- Upright plate that holds the base of a small hydraulic cylinder above the hand of a tyre handler.
- Datum: the cylinder's base pin, which is vertical. Its middle is 49.2 mm above a flat steel deck.
- Two horizontal lugs, 12.7 mm thick with 30 mm between them, hold the pin. They end 30 mm behind its axis, and there they span from 62 mm on one side to 30 mm on the other.
- The upper lug's top is 76.9 mm above the deck.
- The deck ends 63 mm behind the pin axis.
- The cylinder pushes backward with up to 56 kN.
- Outdoors; 80 a year.

The lugs don't touch the deck, so the whole push bends this plate at its foot: 56 kN × 49.2 mm = 2.8 kN m. That makes thickness the main choice. At 102 mm wide and 25.4 mm thick the stress is 250 MPa, against a yield of about 345 for S355. A 19 mm plate would reach about 450 and bend.

The width follows the lugs, with 6 mm more on one side and 4 mm on the other for their welds. The top is level with the upper lug.

The plate stands between 30 and 55.4 mm behind the pin, so 7.6 mm of deck remains behind it for the rear weld. It is a rectangle, laser cut, without holes, and then bevelled at the foot. The foot weld carries the same moment, so it needs full size on both sides. Fillets on a square foot can't give that: a full-size fillet has a leg of 0.7 × 25.4 = 18 mm, and only 7.6 mm of deck is free behind. So the foot is bevelled on both sides, 12 mm deep at 45°, which leaves a land of 25.4 − 2 × 12 = 1.4 mm between the bevels. It is welded right through before the lugs go on, and the root is gouged clean before the second side is welded.

CAD program (build123d, mm):

```python
"""Bracket back, drawn flat: x = 0 is at the pin axis, y is the height, with the deck's top at y = 352,
and z = 0 is the plate's middle plane, 42.7 behind the pin axis; +z faces the pin."""

import math
from build123d import *

T10 = 9.53
T13 = 12.7
T25 = 25.4
OUTER_Z = 352  # top of the deck
BAR_Z0 = OUTER_Z + T13 - T10
BAR_HEIGHT = 92
BAR_Z = BAR_Z0 + BAR_HEIGHT / 2
BRACKET_GAP = 30
BRACKET_TOP = BAR_Z + BRACKET_GAP / 2 + T13
FOOT_BEVEL = 12  # at 45 degrees on both sides of the foot, which is welded right through


def outline(*corners):
    """A face through corners (x, y), or (x, y, radius) where the corner is rounded."""
    points, runs = [Vector(c[0], c[1]) for c in corners], []
    for k, (corner, at) in enumerate(zip(corners, points)):
        if len(corner) == 2 or not corner[2]:
            runs.append([at])
            continue
        back, on = (points[k - 1] - at).normalized(), (points[(k + 1) % len(points)] - at).normalized()
        half = math.acos(back.dot(on)) / 2
        leg = corner[2] / math.tan(half)
        runs.append([at + back * leg, at + (back + on).normalized() * (corner[2] / math.sin(half) - corner[2]), at + on * leg])
    edges = []
    for run, following in zip(runs, runs[1:] + runs[:1]):
        if len(run) == 3:
            edges.append(Edge.make_three_point_arc(*run))
        if (run[-1] - following[0]).length > 1e-6:
            edges.append(Edge.make_line(run[-1], following[0]))
    face = Face(Wire(edges))
    return face if face.normal_at().Z > 0 else -face


def panel(x0, x1, y0, y1, radius=0):
    return outline((x0, y0, radius), (x1, y0, radius), (x1, y1, radius), (x0, y1, radius))


def through_holes(holes):
    for d in sorted({hole.d for hole in holes}):
        with Locations(*[(hole.x, hole.y) for hole in holes if hole.d == d]):
            Hole(d / 2)


def plate(sketch, thickness, holes=()):
    """A plate, even about its middle plane, with its drilled holes."""
    with BuildPart() as part:
        extrude(sketch.sketch, amount=thickness / 2, both=True)
        through_holes(holes)
    return part.part


face = panel(-68, 34, OUTER_Z, BRACKET_TOP)
thickness = T25
holes = ()

with BuildSketch() as sketch:
    add(face)

with BuildPart() as back:
    add(plate(sketch, thickness, holes))
    chamfer(back.edges().filter_by(Axis.X).group_by(Axis.Y)[0], FOOT_BEVEL)

result = back.part
```
